The lever of a chromed basin tap is held by a screw from above, in an open recess. This piece closes the recess.

Sizes of the lever's hub, with depths from its flat top, 20 mm across:
- The round recess is 17.2 mm wide near the top, with a short lead-in, and 16.8 mm at 8.2 mm deep.
- The screw's head, 9.5 mm across, ends 1 mm below the top.
- Two opposite windows, 7 mm wide, pass through the recess's floor from 6.3 mm off the axis outwards.
- Outside each window a ledge faces down at 11.7 mm deep, its inner edge on a 16.9 mm circle.

It must go on by hand without tools, sit without rattling, match the chrome around it, and come off with a small screwdriver for servicing. It gets wet daily. 100,000 a year.

ABS takes chrome after etching and can be moulded with its own springs, so the cap needs no separate fastener. It is a 19.4 mm disc, 1.6 mm thick, with a rounded edge.

Two hooks reach through the windows to the ledges. Each is 1.1 mm thick, and its barb must bend in 0.7 mm to pass the recess. Over a length of 11.9 mm the strain is 1.5 × 1.1 × 0.7 / 11.9² = 0.8%, low enough for a plated hook. The hooks narrow from 4.5 to 2 mm, so their inner corners clear the windows while bent.

The barbs' backs slope at 25 degrees. Seated, the hooks stay bent by 0.2 mm, so the slopes pull the disc down and stop rattle; when the disc is prised, they let go. Two short rims, 17 mm across, centre it. A notch 3 mm wide and 0.5 mm high in the edge takes the screwdriver.

CAD program (FreeCAD, mm):

```python
"""Cap."""

import math

import FreeCAD as App
import Part
from FreeCAD import Vector

HUB_H = 33.7
SKIRT_TOP = 25.5
RECESS_R = 8.4
CATCH_Z = 22
LEDGE_DRAFT = 1
CAP_R, CAP_T = 9.7, 1.6
HOOK_W, HOOK_T, BARB, BARB_H, BARB_SLOPE = 4.5, 1.1, 0.7, 2, 25  # the barbs still catch when both pieces are plated
TIP_W = 2  # the hooks narrow, to pass the hub's windows while they are bent
PRELOAD = 0.2  # the hooks stay bent so far, and their sloping backs pull the cap down
RIM_R, RIM_H, RIM_ANGLE, CAP_PLAY = 8.5, 2, 80, 0.1
NOTCH_X, NOTCH_W, NOTCH_H = 9, 3, 0.5  # at the back, for a small screwdriver

ORIGIN, Z_AXIS = Vector(0, 0, 0), Vector(0, 0, 1)


def turned(*profile, angle=360):
    """A solid of revolution about Z, from (radius, height) corners."""
    points = [Vector(0, radius, height) for radius, height in profile]
    return Part.Face(Part.makePolygon(points + points[:1])).revolve(ORIGIN, Z_AXIS, angle)


r, crest, catch = RECESS_R - CAP_PLAY, RECESS_R + BARB, CATCH_Z - HUB_H
ledge = RECESS_R + (SKIRT_TOP - CATCH_Z) * math.tan(math.radians(LEDGE_DRAFT))
slope = math.tan(math.radians(BARB_SLOPE))
root, tip = catch + (ledge + PRELOAD - r) * slope, catch - BARB_H

# Two hooks, whose sloping backs bear on the hub's ledge and let go when the cap is prised
outline = Part.makePolygon([
    Vector(-CAP_R, -HOOK_W / 2, 0),
    Vector(-CAP_R, -TIP_W / 2, tip),
    Vector(-CAP_R, TIP_W / 2, tip),
    Vector(-CAP_R, HOOK_W / 2, 0),
    Vector(-CAP_R, -HOOK_W / 2, 0),
])
hooks = turned(
    (r, 0), (r, root), (crest, root - (crest - r) * slope), (crest, catch - 0.5),
    (r, tip), (r - HOOK_T + 0.15, tip), (r - HOOK_T, 0),
).common(Part.Face(outline).extrude(Vector(2 * CAP_R, 0, 0)))

# Two rims that centre it
rim = turned(
    (RIM_R - HOOK_T, -RIM_H), (RIM_R, -RIM_H), (RIM_R, 0), (RIM_R - HOOK_T, 0),
    angle=RIM_ANGLE,
)
rims = [rim.rotated(ORIGIN, Z_AXIS, turn - RIM_ANGLE / 2) for turn in (0, 180)]

top = Part.makeCylinder(CAP_R, CAP_T)
top = top.makeFillet(CAP_T - 0.4, [edge for edge in top.Edges if edge.BoundBox.ZMin > CAP_T - 0.1])

# The roots of the hooks and rims are rounded
inside = (CAP_R + RIM_R) / 2
root_box = App.BoundBox(-inside, -inside, -0.1, inside, inside, 0.1)
cap = top.multiFuse([hooks] + rims).removeSplitter()
cap = cap.makeFillet(0.3, [edge for edge in cap.Edges if root_box.isInside(edge.BoundBox)])

notch = Part.makeBox(CAP_R, NOTCH_W, NOTCH_H, Vector(NOTCH_X, -NOTCH_W / 2, 0))

result = cap.cut(notch).removeSplitter()
Part.show(result)
```
